This link joins the base drive of a bench robot to the shoulder drive at a right angle. Datum: where the two axes cross; +Y toward the base drive, +Z toward the upper arm.
- Base drive: output ring 35 across, ending at y = 40; six M3 threads on a 29 circle from +X; 2 mm dowel at z = 14.5. Its fixed rim, 58 across, is at y = 42, and has a zero notch, 1.5 wide, that lies at z = -29 when the joint is at zero.
- Shoulder drive: body 50 across, put in from -Z; mounting face z = 68.5, output ring 35 across to z = 75, board at z = -2.5. Eight M2.5 threads on a 45 circle, first at 37.5° from +X toward +Y; dowel at 142.5°.
- Upper arm turns at z = 73.5.
- A bundle of wires, with plugs that need a 9 mm hole, passes along the base axis.
- A removable cap closes the outer corner. M2 posts for its upper screws at (x, z) = (±9.5, -7.5), M2 screws at (±8.5, -25.2), and a wire post at (0, -15.5), stand on a face at y = 36.
- Peak 28 N m at either drive. 300 a year.

Two tubes, 58 across, meet in a mitre, and the whole outer corner is left open for the cap. That opening does two jobs: the shoulder drive slides in through it, and both hollows run straight out of it, so the cores of a wax die can be pulled. I cast it in A356 and machine the two drive faces and seats.

The barrel has a 50 seat, 12 long, behind a lip of 4.5, and opens to 50.3 beyond. The leg's wall is 5.2. Its hollow of 47.6 then passes inside the cap's edge and leaves a land there.

The leg's floor sits on the base drive's ring in a 35 recess and is 4 thick under the screw heads. A peak of 28 N m tipping puts 4 × 28 / (6 × 0.029) = 640 N on the worst M3 screw. Holding 28 N m of twist by friction asks 2,700 N of preload in each, more than class 8.8 can give, so I take 12.9. The face at y = 36 also takes the M2 threads for the cap and the wire post. Both ends stay 0.5 off their neighbours.

The model, in build123d:

```python
"""Shoulder housing."""

import math
from types import SimpleNamespace
from build123d import *

PEDESTAL_H = 97  # table to the J1 seam
SHOULDER_H = 139  # table to the J2 axis
J2_SEAM = 73  # from the J1 axis
J3_SEAM = 35  # from the J4 axis; the J5 seam lies as far from the J6 axis
J4_SEAM = 62  # from the J3 axis; the J6 seam lies as far from the J5 axis
SEAM = 0.5  # running gap between two links
CLEAR = {2: 2.4, 2.5: 2.9, 3: 3.4, 4: 4.5, 6: 6.6}
COUNTERBORE = {2: 4.2, 2.5: 5, 3: 6}
DOWEL = SimpleNamespace(d=2, length=6, deep=4, hole=2.1)  # clocks a part that a pilot centres
LEAD_IN = 0.3
CAST_FILLET = 1
UP = (Align.CENTER, Align.CENTER, Align.MIN)


def circle(pcd, n, start=0.0):
    """n places on a bolt circle."""
    return [(pcd / 2 * math.cos(a), pcd / 2 * math.sin(a)) for a in (math.radians(start + 360 * k / n) for k in range(n))]


def pair(x, y):
    return [(-x, y), (x, y)]


OUT_PROUD = 2  # the output ring stands out of the seam, and is the pilot of the next link
OUT_WIDE = 5  # of the output bearing's outer ring
SEAT = 12  # length of the H7 seat behind a link's lip
WIRE_HOLE = 9  # in the floor of a link; the bus plugs pass it
TUBE_BEARING = SimpleNamespace(d=10, width=3, inner=7.2, outer=8.8)  # MR106: centres the output's encoder ring, and keeps the grease in
BUSH = SimpleNamespace(hole=8, bore=2.7, collar=9.6, thick=2.2, length=1.2, flare=0.8)  # grips the bus wires, which are 2.9 across as a bundle
SNAP_RING = SimpleNamespace(wire=0.8, groove=0.9, at=1.2, gap=2.5, recess=12.5)  # DIN 7993 A10, holds the wave generator against its thrust
BEARING = SimpleNamespace(d=15, seat=14.99, width=4, inner=11.6, outer=13.4, lip=13.6, boss=18)  # 6700, front seat N7
SPIGOT = 1.6  # length of the three spigots that centre the gear
TRENCH = SimpleNamespace(wall=1.3, fillet=1.5)  # in the motor housing, for the windings
BRAKE = SimpleNamespace(long=12, flange=1.5, pilot_h=1, hub=12.6, bore=13.6, disc=1.4)
ENCODER = SimpleNamespace(web=24, track=22.5, inner=16, hub=8, foot=-8.2, stop=-5, bearing=-1, back=0.4, web_end=1, face=2.2, gap=0.5)
CASE = SimpleNamespace(d=39.8, room=25, hole=BUSH.hole, wall=1.2, rim=29.5, stand=2, scallop=5, relief=8, flat=16.5, flat_long=8, tapped=5)  # the encoder housing
BOARD = SimpleNamespace(d=39.6, thick=1.2, bore=BUSH.hole, flat=15.5, m=2, screw=5, hole=2.2)
THROUGH_WAYS = [22.5 + 45 * k for k in range(8)]
LEAD_NOTCH = SimpleNamespace(wide=6, under=2.7)


def joint(**sizes):
    """A frame size: its sizes, and the stack of faces that follows from them."""
    j = SimpleNamespace(**sizes)
    j.body = j.d - 0.2  # all but the output bearing clears the seat
    j.room = j.d + 0.3  # bored; so thin an air gap lets the motor's heat into the link
    j.lip_bore = j.ring + 1
    j.head_z = j.m + 0.2
    j.through = circle(j.pcd, 8, THROUGH_WAYS[0])
    j.mount = circle(j.pcd, 8, THROUGH_WAYS[0] - 15)
    j.mount_dowel, j.stack_pin = ([spot] for spot in circle(j.pcd, 8, THROUGH_WAYS[0] + 15)[:2])
    j.out = [circle(j.out_pcd, 1, angle)[0] for angle in j.out_ways]
    j.cup_screws = circle(j.boss_pcd, 6)
    j.gear_z = j.lip + OUT_WIDE
    j.boss_z = j.gear_z + 2
    j.clamp_z = j.boss_z + j.clamp
    j.teeth_z = j.gear_z + j.cup - j.teeth
    j.cup_z = j.gear_z + j.cup
    j.snap_z = j.teeth_z + SNAP_RING.at
    j.bearing_z = j.cup_z - 0.5
    j.spigot_z = j.cup_z + 0.5
    j.motor_z = j.spigot_z + SPIGOT
    j.floor_z = j.bearing_z + BEARING.width
    j.trench_z = j.spigot_z + TRENCH.wall
    j.stack_z = j.trench_z + j.coil + 0.5
    j.stack_end = j.stack_z + j.stack
    j.plate_z = j.stack_end + j.coil + 1.5
    j.brake_z = j.plate_z + 1
    j.rear_z = j.brake_z - BEARING.width - 0.3
    j.flange_z = j.brake_z + BRAKE.flange
    j.brake_end = j.brake_z + BRAKE.long
    j.shaft_end = j.brake_end + ENCODER.stop
    j.journal_z = j.brake_end + ENCODER.bearing - TUBE_BEARING.width
    j.tube_end = j.brake_end + ENCODER.face
    j.ledge_z = j.brake_end + 0.3
    j.wall_z = j.brake_end + ENCODER.face + ENCODER.gap
    j.wall_end = j.wall_z + CASE.wall
    j.board_z = j.wall_end + CASE.stand
    j.board_end = j.board_z + BOARD.thick
    j.through_z = j.gear_z - DOWEL.deep + j.through_screw
    j.out_tapped = j.out_screw - j.out_floor - OUT_PROUD + 0.8  # where the threads in the output bearing end
    j.cup_tapped = j.clamp_z - j.cup_screw - 0.8
    j.winding = j.stator - 3
    j.coil_room = j.stator - 2
    j.notch_r = j.lead_r - LEAD_NOTCH.under
    return j


LARGE = joint(name="Large", size=14, series="high-torque", d=50, pcd=45, m=2.5, lip=4.5, mount_screw=6, through_screw=55,
              ring=35, out_pcd=29, out_ways=range(0, 360, 60), out_dowel=circle(29, 1, 270), out_m=3, out_screw=10, out_floor=4,
              cup=23.5, teeth=6, pitch_d=35.6, pilot=39, boss=24, boss_pcd=17, cup_m=4, cup_screw=10, clamp=1.5,
              stator=40, gap_d=25.5, stack=13, yoke=1.7, shoe=0.9, slot=5.5, slot_flank=78, slot_mouth=1.2, coil=2.8, lead_r=22.8, brake=37, disc=32,
              motor_nm=0.2, motor_peak=0.5, amps=2.7, brake_nm=0.25, gear_nm=10, gear_mean=14, gear_peak=36, rated=14, peak=28)
SMALL = joint(name="Small", size=11, series="standard", d=40, pcd=35.5, m=2, lip=4, mount_screw=6, through_screw=45,
              ring=27, out_pcd=22.5, out_ways=[90 * k + side for k in range(4) for side in (-15, 15)], out_dowel=circle(14, 1, 45), out_m=2.5, out_screw=6, out_floor=3,
              cup=19.5, teeth=5, pitch_d=28, pilot=30, boss=20, boss_pcd=14.5, cup_m=3, cup_screw=8, clamp=1.2,
              stator=30, gap_d=19.5, stack=8, yoke=1.4, shoe=0.6, slot=5.3, slot_flank=75, slot_mouth=1, coil=2.3, lead_r=18.3, brake=29.5, disc=25,
              motor_nm=0.09, motor_peak=0.2, amps=1.5, brake_nm=0.12, gear_nm=5, gear_mean=8.9, gear_peak=11, rated=6, peak=11)
ZERO_MARK = SimpleNamespace(d=1.5, long=1.5)  # a notch on each side of the J1 seam; the two are in line at its zero
SHOULDER = SimpleNamespace(j=LARGE, d=58, wall=5.2, leg=SHOULDER_H - PEDESTAL_H - SEAM, barrel=J2_SEAM, rim=((-20, 20), (-5, -4), (12, -13), (36, -19.5)))
ELBOW = SimpleNamespace(j=SMALL, d=45, wall=2.5, leg=J3_SEAM - SEAM, barrel=J4_SEAM, rim=((-15.5, 25), (-3, -3), (25, -15.5)))
CORNER_BLEND = 5
CAP = SimpleNamespace(wall=2, gap=0.3, m=2, boss=6.4, corner=2.5)
CAP_POSTS = pair(9.5, -7.5)  # the two screws on top of the shoulder cap, as (x, z)
CAP_SLOTS = pair(8.5, -25.2)  # the two at the foot of its slots
CORNER_POST = (0, -15.5)  # as (x, z); it reaches out over the next joint's board
SHOULDER.lanes = SimpleNamespace(high=17, power=(-7, -7), signal=(4, 4))
ELBOW.lanes = SimpleNamespace(high=3.5, power=(-7.5, -13.5), signal=(7.5, 12.5))


def outline(*corners):
    """The points of a turned outline from (diameter, z) corners; a third number is the chamfer there."""
    points = []
    for k, (d, z, *chamfered) in enumerate(corners):
        if not chamfered:
            points.append((d, z))
            continue
        for other in (corners[k - 1], corners[(k + 1) % len(corners)]):
            share = chamfered[0] / math.hypot((other[0] - d) / 2, other[1] - z)
            points.append((d + (other[0] - d) * share, z + (other[1] - z) * share))
    return points


def section(*corners):
    """The half section to revolve about z."""
    return Face(Wire.make_polygon([(d / 2, 0, z) for d, z in outline(*corners)]))


def holes(spots, d, z0, z1, mode=Mode.SUBTRACT):
    """Holes along z in the piece that is being built; with Mode.ADD, bosses."""
    with Locations(*[(x, y, min(z0, z1)) for x, y in spots]):
        Cylinder(d / 2, abs(z1 - z0), align=UP, mode=mode)


def mount_holes(j, frame):
    """The holes in a link's lip that hold its module."""
    with Locations(frame):
        holes(j.mount, CLEAR[j.m], 0, j.lip)
        holes(j.mount, COUNTERBORE[j.m], 0, j.head_z)
        holes(j.mount_dowel, DOWEL.hole, 0, j.lip)


def module_room(j, stock, length):
    """The bored room for a module behind a link's lip, its seat, and the hole in the lip."""
    lip_bore, seat, bore, lip = j.lip_bore - 2 * stock, j.d - 2 * stock, j.room - 2 * stock, j.lip + stock
    with BuildPart() as room:
        revolve(section((0, -5), (lip_bore, -5), (lip_bore, lip), (seat, lip), (seat, j.lip + SEAT), (bore, j.lip + SEAT), (bore, length), (0, length)))
        if stock:
            fillet(room.edges().filter_by(GeomType.CIRCLE).filter_by(lambda e: abs(e.radius - seat / 2) < 0.01).sort_by(Axis.Z)[0], CAST_FILLET)
    return room.part


def output_face(j, frame, screws=None, dowel_end=None):
    """Pilot recess, screw holes, dowel hole and wire hole by which a link sits on a module's output."""
    floor = -OUT_PROUD - j.out_floor
    with Locations(frame):
        holes([(0, 0)], j.ring, -OUT_PROUD, 0)
        with Locations((0, 0, -SEAM - LEAD_IN)):
            Cone(j.ring / 2, j.ring / 2 + LEAD_IN, LEAD_IN, align=UP, mode=Mode.SUBTRACT)
        holes([(0, 0)], WIRE_HOLE, floor, 0)
        holes(screws or j.out, CLEAR[j.out_m], floor, 0)
        holes(j.out_dowel, DOWEL.hole, dowel_end or floor, 0)


def break_rim(d, frame, z=0.0):
    """Chamfers the rim of a link's end face: the seam at z = 0, or the foot across the gap from it."""
    with BuildPart(mode=Mode.PRIVATE) as rim:
        revolve(section((d - 2 * LEAD_IN, z), (d + 0.2, z), (d + 0.2, z + math.copysign(LEAD_IN + 0.1, z))))
    add(rim.part.moved(frame), mode=Mode.SUBTRACT)


def frame(origin, x, z):
    return Location(Plane(origin, x_dir=x, z_dir=z))


for corner in (SHOULDER, ELBOW):
    corner.foot = frame((0, corner.leg + SEAM, 0), (1, 0, 0), (0, 1, 0))
    corner.seat = frame((0, 0, corner.barrel), (-1, 0, 0), (0, 0, -1))
    corner.floor = corner.leg + SEAM - OUT_PROUD - corner.j.out_floor
DOWN_LEG = frame((0, 0, 0), (1, 0, 0), (0, -1, 0))  # its x and y are a corner's x and z; its z is -y
SHOULDER_MARK = (0, SHOULDER.d / 2)


def corner_body(d, leg, barrel, blend=0):
    """Two tubes that meet in a mitre, with a ball round the outer corner."""
    with BuildPart() as body:
        with BuildPart():
            with BuildSketch(Plane.XZ):
                Circle(d / 2)
            extrude(amount=-leg)
            split(bisect_by=Plane((0, 0, 0), z_dir=(0, 1, -1)))
        with BuildPart():
            with BuildSketch():
                Circle(d / 2)
            extrude(amount=barrel)
            split(bisect_by=Plane((0, 0, 0), z_dir=(0, -1, 1)))
        with BuildSketch():
            Circle(d / 2)
            split(bisect_by=Plane.XZ)
        revolve(axis=Axis.X, revolution_arc=90)
        if blend:
            fillet(body.edges().filter_by(GeomType.ELLIPSE), blend)
    return body.part


def cap_zone(c, gap=0.0):
    """All that lies on the cap's side of its edge."""
    rim, far = [(y - gap, z - gap) for y, z in c.rim], -c.d
    rim[-1] = (c.rim[-1][0] - (0 if c is SHOULDER else gap), rim[-1][1])  # the shoulder cap stands on the floor
    with BuildPart() as zone:
        with BuildSketch(Plane.YZ) as side:
            with BuildLine():
                Spline(*rim)
                Polyline(rim[-1], (rim[-1][0], far), (far, far), (far, rim[0][1]), rim[0])
            make_face()
            fillet([v for v in side.vertices() if min(v.X, v.Y) > far + 1], CAP.corner)
        extrude(amount=c.d, both=True)
    return zone.part


def corner_rooms(c, stock=0.0):
    """The leg's and the barrel's hollow; both run out through the cap's opening, and are no wider than it."""
    with BuildPart() as leg:
        with Locations(DOWN_LEG):
            holes([(0, 0)], c.d - 2 * c.wall, -c.floor, 2 * c.d, Mode.ADD)
        split(bisect_by=Plane.XY.offset(c.rim[0][1] - 1), keep=Keep.BOTTOM)
        fillet(leg.faces().sort_by(Axis.Y)[-1].edges(), CAST_FILLET)
    return leg.part, module_room(c.j, stock, c.barrel + 2 * c.d).moved(c.seat)


def corner_casting(c, stock=0.0):
    with BuildPart() as casting:
        add(corner_body(c.d, c.leg + stock, c.barrel + stock, CORNER_BLEND))
        add(cap_zone(c), mode=Mode.SUBTRACT)
        add(corner_rooms(c, stock), mode=Mode.SUBTRACT)
    return casting.part


with BuildPart() as housing:
    add(corner_casting(SHOULDER))
    output_face(LARGE, SHOULDER.foot)
    mount_holes(LARGE, SHOULDER.seat)
    break_rim(SHOULDER.d, SHOULDER.seat)
    break_rim(SHOULDER.d, SHOULDER.foot, -SEAM)
    with Locations(SHOULDER.foot):
        holes([SHOULDER_MARK], ZERO_MARK.d, -SEAM - ZERO_MARK.long, -SEAM)
    with Locations(DOWN_LEG):
        holes([*CAP_POSTS, *CAP_SLOTS, CORNER_POST], CAP.m, -SHOULDER.leg, -SHOULDER.floor)

result = housing.part
```
